A robot's column must turn a little more than half a turn each way before it is stopped. A lug on the column pushes your piece along a rod until it meets a post.

Datum: the rod's axis, midway between the posts. The rod is 25 mm and level, and the posts' faces stand 110 mm to each side. They reach from 27 mm inside the rod, towards the column, to 51 mm outside it. A flat deck lies 25.5 mm below the axis and a cover 51.5 above. The lug's end comes to 16 mm from the axis, is 60 mm wide with its rubber cap, and spans 21.5 below to 22.5 above. The turning column begins at 79 mm. The lug's middle must stop 30 mm past the datum.

The drive can push with 47 kN. The piece is replaced after a hard hit. 1,500 a year.

The width follows from the stopping point: 110 less half the lug (30) less the 30 mm overrun leaves 50 mm. So a 50 mm square bar of C45, sawn to 90 mm, needs only one bore.

The 50 mm height covers the whole lug and leaves 0.5 mm above the deck. The deck then keeps the block from turning on its rod, with no key or second rod.

The bore lies 31 mm from the outer end. The inner end reaches 59 mm towards the column, which gives 43 mm of overlap with the lug and 20 mm of room to the column. It is 28 mm across, for two thin PTFE-lined bushes on the 25 mm rod.

Against a post the block cannot bear evenly, because the middle of the lug's push lies at least 10 mm beyond the post's inner edge. At 47 kN that edge takes the force, and the rod takes a tilt of some 0.5 kN m. This is the weak spot, and the reason to renew the block after a hard hit.

The part in build123d (millimetres):

```python
"""Trailing stop. Square bar along Z; the deck keeps it from turning on its rod.

The outer end is at z = 0 and Z points to the column. The rod runs along X at z = 31, and Y is up.
STOP_AT (the rod) and STOP_X (the bar's ends) are measured from the column's axis, and the rod's height from the floor.
"""

from types import SimpleNamespace as Sizes
from build123d import *

LEAD = 0.5  # lead-in of the bore
CENTRE = ((0, 0),)


def corners(w, h, centre=(0, 0)):
    return [(centre[0] + i * w / 2, centre[1] + j * h / 2) for i, j in ((-1, -1), (1, -1), (1, 1), (-1, 1))]


STOP_AT = (-321, 259.5)
STOP_X = (-352, -262)
STOP_THICK = 50
STOP_BUSH = (28, 20)


def front(x, y=0, z=0):
    return Plane((x, y, z), (0, 1, 0), (1, 0, 0))


def spun(at, profile, centre=(0, 0)):
    """A profile of (radius, height) revolved about the plane's normal."""
    face = Face(Wire.make_polygon([(r, 0, z) for r, z in profile]))
    return at.location * Pos(*centre) * Solid.revolve(face, 360, Axis.Z)


def outline(points):
    """A face from corners (x, y) or (x, y, radius)."""
    with BuildSketch() as shape:
        turn = sum(a[0] * b[1] - a[1] * b[0] for a, b in zip(points, [*points[1:], points[0]]))
        Polygon(*[p[:2] for p in points][:: 1 if turn > 0 else -1], align=None)
        for x, y, *radius in points:
            if radius:
                fillet(shape.vertices().sort_by_distance((x, y, 0))[0], radius[0])
    return shape.face()


FEATURES = []  # the features of the pieces built so far, with their sizes


def noted(kind, **sizes):
    FEATURES.append(Sizes(kind=kind, **sizes))


def cut(*tools):
    add(list(tools), mode=Mode.SUBTRACT)


def bored(at, d, depth, points=CENTRE, hole=0, lead=2 * LEAD, floor=False):
    """A round seat with a lead-in. hole: diameter of a hole that is there already, 0 in solid stock; floor: that hole is blind, with stock on its floor."""
    mouth = [(d / 2, -lead), (d / 2 + lead, 0)] if lead else [(d / 2, 0)]
    cut(*[spun(at, [(0, -depth), (d / 2, -depth), *mouth, (0, 0)], p) for p in points])
    noted("bore", at=at, d=d, depth=depth, points=points, hole=hole, lead=lead, floor=floor)


with BuildPart() as block:
    extrude(outline(corners(STOP_THICK, STOP_THICK)), STOP_X[1] - STOP_X[0], (0, 0, 1))
    bored(front(STOP_THICK / 2, 0, STOP_AT[0] - STOP_X[0]), STOP_BUSH[0], STOP_THICK + 0.5, lead=LEAD)

result = block.part
```
